- Bearing between the steel blade of a folding knife and the steel liner beside it, one on each side.
- Datum: the pivot axis. The pivot is a Ø4.97 barrel.
- The blade's flat tang reaches at least 5.3 mm from the axis all round.
- On one side a lock bar springs through the washer's plane. It comes no nearer than 6.1 mm to the axis.
- That bar carries a ball that stands 0.5 mm out of the bar and slides on the tang. The bar must still sit slightly above its liner then, so that it isn't trapped.
- The pivot screw squeezes the stack lightly; the blade must swing smoothly and stay where it is left.
- 10,000 openings, with sweat, water, lint and a drop of oil.
- Quantity: 100,000 a year, two to a knife.

Stainless turning on stainless tends to gall, so the washer is phosphor bronze, which also stands up to sweat and water.

It is 0.7 mm thick. With the ball 0.5 mm proud, that leaves the lock bar 0.2 mm above its liner while the ball rides on the tang. A thicker washer would only add to the knife, twice over.

The outside is 9 mm across. That keeps the rim 0.8 mm inside the tang's nearest edge and 1.6 mm from the lock bar. The bore is 5.1 mm, loose on the barrel, since the washer has only to stay captive and not to guide anything.

The ring is nearly 2 mm wide, well over its thickness, so one stroke of a compound die can cut bore and rim together. Tumbling then takes off the burr.

The model, in FreeCAD:

```python
"""Washer."""

import FreeCAD as App
import Part
from FreeCAD import Vector

WASHER_T, WASHER_D = 0.7, 9
PIVOT_CLEAR_D = 5.1

disc = Part.makeCylinder(WASHER_D / 2, WASHER_T)
bore = Part.makeCylinder(PIVOT_CLEAR_D / 2, WASHER_T + 2, Vector(0, 0, -1))

result = disc.cut(bore)
Part.show(result)
```
